- Carries a rubber tyre on a gearmotor's shaft in a small racing robot; light weight helps acceleration.
- Datum: the shaft's outer end. The hub may not stand outside it.
- Shaft: 2.99 mm diameter, with a flat 1 mm from the axis over the last 12 mm.
- Screw heads on the motor's mount begin 14.9 mm inboard.
- Tyre: 39 mm bore, 8.5 mm wide, 43 mm outside, moulded onto the hub. Its tread must stay unbroken.
- The wheel must come off with a hex key while the motor stays in place.
- Up to 4,000 rpm, 0.03 N m, and 21 N pressing on the tread.
- Quantity: 1,200 a year.

A round part with a true bore and rim is a turning job, with rim, recess and bore cut in one chucking so that they run together. I use 6061-T6, 39 mm across and 9.5 mm wide.

A radial screw would need a hole through the tread. Instead the motor side has a recess, 32.5 mm across and 4 mm deep, and the M2.5 set screw slants 32° out of it. Its line leaves the recess 13 mm from the axis, inside the 16.25 mm wall, so a straight key clears the rim. The screw bites the shaft's flat.

The recess leaves a 5.5 mm web on the shaft. Six 7.5 mm holes in the web save about 4 g, and the screw lies between two of them.

A groove round the rim, 2 mm wide and 0.5 mm deep, keys the tyre sideways. The bore is 3 mm, H7.

CAD program (build123d, mm):

```python
"""Wheel hub.

The origin is on the axis at the motor-side face and z points outward; the shaft's outer end is at z = 9.5.
"""

from build123d import *

UP = (Align.CENTER, Align.CENTER, Align.MIN)
HUB_D, HUB_W, HUB_CHAMFER = 39, 9.5, 0.3
RECESS_D, RECESS_DEPTH, RECESS_CORNER = 32.5, 4, 0.2
HUB_HOLES, HUB_HOLE_D, HUB_HOLE_CIRCLE = 6, 7.5, 24.5
HUB_BORE = 3  # H7, for the gearmotor's 3 mm D shaft
KEY_Z, KEY_W, KEY_DEPTH = 2, 2, 0.5  # groove that keys the tyre to the rim
SET_SCREW_D = 2.5
SET_SPOT_D = 2.8
SET_TILT, SET_AIM_Z, SET_THREAD_L = 32, 8.2, 4.5  # its slant, where its line meets the axle, and how far from there the thread ends at a spot face


def on_set_screw(distance):
    """A place on the set screw's line, so far from the axle, with z pointing out of the hub."""
    return Pos(0, 0, SET_AIM_Z) * Rot(0, 90 + SET_TILT, 0) * Pos(0, 0, distance)


rim, recess, bore, c = HUB_D / 2, RECESS_D / 2, HUB_BORE / 2, HUB_CHAMFER
with BuildPart() as hub:
    with BuildSketch(Plane.XZ) as section:
        Polygon((bore, RECESS_DEPTH + c), (bore + c, RECESS_DEPTH), (recess, RECESS_DEPTH), (recess, c), (recess + c, 0), (rim - c, 0), (rim, c),
                (rim, KEY_Z), (rim - KEY_DEPTH, KEY_Z), (rim - KEY_DEPTH, KEY_Z + KEY_W), (rim, KEY_Z + KEY_W),
                (rim, HUB_W - c), (rim - c, HUB_W), (bore, HUB_W), align=None)
        fillet(section.vertices().sort_by_distance((recess, RECESS_DEPTH, 0))[0], RECESS_CORNER)
    revolve(axis=Axis.Z)
    with PolarLocations(HUB_HOLE_CIRCLE / 2, HUB_HOLES, start_angle=180 / HUB_HOLES):
        Hole(HUB_HOLE_D / 2)
    with Locations(on_set_screw(0)):
        Cylinder(SET_SCREW_D / 2, SET_THREAD_L, align=UP, mode=Mode.SUBTRACT)
    with Locations(on_set_screw(SET_THREAD_L)):
        Cylinder(SET_SPOT_D / 2, 2 * SET_THREAD_L, align=UP, mode=Mode.SUBTRACT)

result = hub.part
```
